Two of these faces, bonded to either side of a 0.05 mm film, make one front leg of an insect-sized robot. The leg swings fore and aft about an upright film hinge.

From the hinge's middle, y outward and z up from the drive's centre line:
- Bare film ends at y = 0.8, over z = −2.3 to 0.75.
- A lever, z = ±0.75, folds off at y = 1.55; the bend starts at 1.475.
- The foot touches the floor at y = 4.8, z = −8.7.
- Swing stops: edges of a deck at z = −2.6 to −2.45, within reach from y = 0.7 to 2.5, at ±22°. The leg must otherwise clear that deck.
- Knock stop: a straight edge at y = −1.0, z = 1.1 to 1.25. The leg must reach it with a gap of 0.02 mm, passing over the hinge.

A fall may bring about 1.5 N upward on a leg, and the foot pushes 7.5 mN fore and aft. Mass must be low. Yearly need: 120.

A leg this light has to get its stiffness from being a sandwich. With 0.1 mm faces on each side of the film, the leg is 0.27 mm thick and about 19 times as stiff fore and aft as one face alone. I use 7075 aluminium, laser-cut and anodised.

The thigh is 1.15 mm deep, from z = −1.15 to −2.3, which clears the deck by 0.15 mm. A fall's 1.5 N acts about 3.3 mm out from its root: 5 N mm on 0.044 mm³ for the pair, or about 110 MPa. I expect the leg as a whole to give way near that load, so it has to be tested. The shin is 0.95 mm wide and runs down to the floor.

A lug, 0.6 mm wide, reaches down to z = −2.85, past the deck, and meets the swing stops. A heel, 0.45 mm high, runs inward over the hinge to y = −0.98, which leaves the 0.02 mm gap. Inside corners have 0.1 mm radii.

The model, in build123d:

```python
"""Leg face. X runs outward from the robot's middle, with the hinge's middle at X = 6.85; Y runs up from the drive's centre line."""

from build123d import *

FACE = 0.1
CORNER_R = 0.1
LEVER_Y = 8.4
STRIP = 1.5  # height of the lever
INPUT_GAP, OUTPUT_GAP, HIP_GAP = (5.05, 6.2), (6.65, 7.75), (6.05, 7.65)
INPUT_HINGE_Y, OUTPUT_HINGE_Y, HIP_Y = (sum(gap) / 2 for gap in (INPUT_GAP, OUTPUT_GAP, HIP_GAP))
LAND_Y = 8.15
FOLD_R = 0.075  # to the middle of the film
LUG_REACH, LUG_WIDTH, LUG_BOTTOM = 2.4, 0.6, -2.85
HEEL_BOTTOM, HEEL_TOP = 0.95, 1.4
HEEL_GAP = 0.02  # set by a feeler as the stop is glued; the stop's edge is straight, so the heel clears it all through the swing
STOP_Y = 5.85
THIGH_TOP, THIGH_BOTTOM = -1.15, -2.3
SHIN_Y, SHIN_WIDTH, FRONT_SOLE = 11.2, 0.95, -8.7


def leg_outline():
    """The leg link with its heel, step, thigh, stop lug and shin."""
    heel, start, fold, outer = STOP_Y + HEEL_GAP, HIP_GAP[1], LEVER_Y - FOLD_R, SHIN_Y + SHIN_WIDTH
    lug_out = HIP_Y + LUG_REACH
    lug_in = lug_out - LUG_WIDTH
    inside_corners = [(lug_in, THIGH_BOTTOM), (lug_out, THIGH_BOTTOM), (SHIN_Y, THIGH_BOTTOM), (fold, THIGH_TOP), (start, HEEL_BOTTOM)]
    with BuildSketch(mode=Mode.PRIVATE) as leg:
        Polygon(
            (heel, HEEL_TOP), (heel, HEEL_BOTTOM), (start, HEEL_BOTTOM), (start, THIGH_BOTTOM),
            (lug_in, THIGH_BOTTOM), (lug_in, LUG_BOTTOM), (lug_out, LUG_BOTTOM), (lug_out, THIGH_BOTTOM), (SHIN_Y, THIGH_BOTTOM),
            (SHIN_Y, FRONT_SOLE), (outer, FRONT_SOLE), (outer, THIGH_TOP), (fold, THIGH_TOP), (fold, STRIP / 2), (LAND_Y, HEEL_TOP),
            align=None,
        )
        fillet([leg.vertices().sort_by_distance((*corner, 0))[0] for corner in inside_corners], CORNER_R)
    return leg.sketch


outline = leg_outline()

with BuildPart() as face:
    extrude(outline, amount=FACE)

result = face.part
```
